- What it does: separates neighbouring columns of ports in a two-row module cage, ties roof, floor and rear together, and carries latch loads to the board.
- Quantity: 350,000 a year, seven to a cage.
- Ports are 14.0 wide at 14.25 pitch.
- From mouth (x) and board (z): floor sheet z = 0.33 to 0.58, roof sheet 25.25 to 25.5, rear sheet from x = 63.0, 0.25 thick.
- Slots 1.0 wide: roof at x = 11.3 (2.8 long), 33.6 and 51.2 (4.1); floor at the first two; rear at z = 6.9 and 18.9 (4.1). Over the front ones lies another 0.08 sheet, to be clamped. Roof and floor also have 2.6 x 0.35 slits at x = 4.5. The floor ends at x = 47.6, and has 2.5 x 0.35 slots at x = 16, 27 and 44 for the pins' shoulders.
- Front hems reach 0.15 into the ports and about 1 back.
- Latch plates on both sides insert 2.5 x 0.25 keys at z = 9.66 and 16.18, x = 4, 8, 15, 18.5, 22, 25.5, 29, 32.5, alternating sides. One latch puts 45 N on four keys.
- Plated board holes of 1.05 at x = 16, 27, 44, 52 and 60, no solder; cross-flow of air through holes up to 3.

Pitch less port width leaves 0.25, so this is a single sheet: nickel silver, blanked flat and nickel plated. It has no bends until assembly, which suits 350,000 a year.

Seven tabs pass through the roof, floor and rear and are folded over them. They are 2.2 long at the front and 3.3 elsewhere, with rounded corners. The front ones are longer in the shank, to clamp the extra 0.08 sheet. At x = 4.5, pegs end flush in the narrow slits and set the pitch at the mouth.

Sixteen slits, 2.6 x 0.35, take the keys from both sides. A 45 N share on four keys gives 45 / (4 x 0.25 x 0.25) = 180 MPa of bearing.

Five needle-eye pins, 1.2 wide at the belly, grip the 1.05 holes; their 2.0 shoulders stop on the board. The front corners are notched 0.2 high and 1.15 long to clear the hems. Nineteen vents of 2.0 let air cross.

CAD program (CadQuery, mm):

```python
"""Divider, as fitted: its tabs are drawn folded, but are blanked straight."""

import cadquery as cq

T = 0.25
STRIP_T = 0.08  # of the sheet that the front tabs clamp over roof and floor
DEPTH = 63.25
HEIGHT, STANDOFF = 25.5, STRIP_T + T  # over the board, on which the floor's front tabs lie
PORT_H = 8.95
FLOOR, ROOF, MID = STANDOFF + T, HEIGHT - T, (STANDOFF + HEIGHT) / 2
BACK = DEPTH - T
PLAY = 0.05
VENT_D = 2.0
WALL_VENT_X, WALL_VENT_PITCH, WALL_VENT_UP, PORT_VENTS, GAP_VENTS = 16, 4.5, (9, 5.5), 7, 5
ROOF_TABS = ((11.3, 2.2), (33.6, 3.3), (51.2, 3.3))
FLOOR_TABS = ROOF_TABS[:2]
REAR_TABS = [(MID + z, ROOF_TABS[-1][1]) for z in (-6, 6)]
TAB_REACH = 0.85
TAB_R = T
TAB_CORNER = 0.3
PEG_X = 4.5  # flush pegs under the clamped 0.08 sheets, which hold the dividers on pitch at the mouth
PIN_L, PIN_BELLY, PIN_LEG, PIN_TIP, PIN_EYE_R, PIN_SHOULDER = 2.6, 1.2, 0.35, 0.3, 0.1, 2.0
PIN_X = (16, 27, 44, 52, 60)
HEM_R = 2 * STRIP_T
HEM_L = 0.9
SKIRT_X = 13.1
SEPARATOR_H = ROOF - FLOOR - 2 * PORT_H
KEY_X = (4, 8, 15, 18.5, 22, 25.5, 29, 32.5)
KEY_L = 2.5
KEY_SLIT_W = 0.35


def needle_eye(length, belly, leg, tip, eye_r, shoulder, shoulder_h):
    """A press-fit pin that hangs from its shoulder, which stands on the board. Where the eye ends, the pin is narrower than its hole."""
    top, bottom = -0.3 * length, -0.5 * length
    half = [(shoulder / 2, shoulder_h), (shoulder / 2, 0), (leg, 0), (belly / 2, top), (belly / 2, bottom), (tip / 2, -length)]
    eye = [(belly / 2 - leg, top), (belly / 2 - leg, bottom)]
    eye_end = bottom - (length + bottom) * (belly - 2 * leg) / (belly - tip)
    hole = (
        cq.Workplane("XZ")
        .polyline([(0, 0), *[(-x, y) for x, y in eye], (0, eye_end), *eye[::-1]])
        .close()
        .extrude(T, both=True)
        .edges("|Y and (>Z or <Z)")
        .fillet(eye_r)
    )
    return (
        cq.Workplane("XZ")
        .polyline([(-x, y) for x, y in half] + half[::-1])
        .close()
        .extrude(T / 2, both=True)
        .cut(hole)
    )


def cage_pin():
    return needle_eye(PIN_L, PIN_BELLY, PIN_LEG, PIN_TIP, PIN_EYE_R, PIN_SHOULDER, FLOOR)


def wall_openings():
    """Vents, and slits for the latch plates' keys."""
    vents = [(i, s * WALL_VENT_UP[i % 2]) for i in range(PORT_VENTS) for s in (-1, 1)] + [(i, 0) for i in range(GAP_VENTS)]
    return (
        cq.Workplane("XZ")
        .pushPoints([(WALL_VENT_X + i * WALL_VENT_PITCH, MID + z) for i, z in vents])
        .circle(VENT_D / 2)
        .extrude(T, both=True)
        .pushPoints([(x, MID + s * (SEPARATOR_H - T) / 2) for x in KEY_X for s in (-1, 1)])
        .rect(KEY_L + 2 * PLAY, KEY_SLIT_W)
        .extrude(T, both=True)
    )


def divider_tab(length, grip):
    """A tab that stands on a divider's edge and passes through sheets of thickness grip."""
    return (
        cq.Workplane("YZ")
        .moveTo(T / 2, -T)
        .lineTo(T / 2, grip - TAB_R)
        .tangentArcPoint((-(TAB_R + T), TAB_R + T))
        .lineTo(-TAB_REACH, grip + T)
        .lineTo(-TAB_REACH, grip)
        .lineTo(-T / 2 - TAB_R, grip)
        .tangentArcPoint((TAB_R, -TAB_R))
        .lineTo(-T / 2, -T)
        .close()
        .extrude(length / 2, both=True)
        .edges("|Z and <Y")
        .fillet(TAB_CORNER)
    )


divider = cq.Workplane("XZ").center(BACK / 2, MID).rect(BACK, ROOF - FLOOR).extrude(T / 2, both=True)
for x in PIN_X:
    divider = divider.union(cage_pin().translate((x, 0, 0)))

# room for the hems
hems = (
    cq.Workplane("XZ")
    .pushPoints([(0, FLOOR), (0, ROOF)])
    .rect(2 * (HEM_L + T), 2 * (2 * HEM_R + STRIP_T - T + PLAY))
    .extrude(T, both=True)
)
peg = cq.Workplane("XZ").center(PEG_X, MID).rect(KEY_L, HEIGHT - STANDOFF).extrude(T / 2, both=True)
divider = divider.cut(hems).union(peg).cut(wall_openings())

for tabs, z, turn in ((ROOF_TABS, ROOF, 0), (FLOOR_TABS, FLOOR, 180)):
    for x, length in tabs:
        tab = divider_tab(length, T + STRIP_T if x < SKIRT_X else T)
        divider = divider.union(tab.rotate((0, 0, 0), (0, 1, 0), turn).translate((x, 0, z)))
for z, length in REAR_TABS:
    tab = divider_tab(length, T)
    divider = divider.union(tab.rotate((0, 0, 0), (0, 1, 0), 90).translate((BACK, 0, z)))

result = divider
```
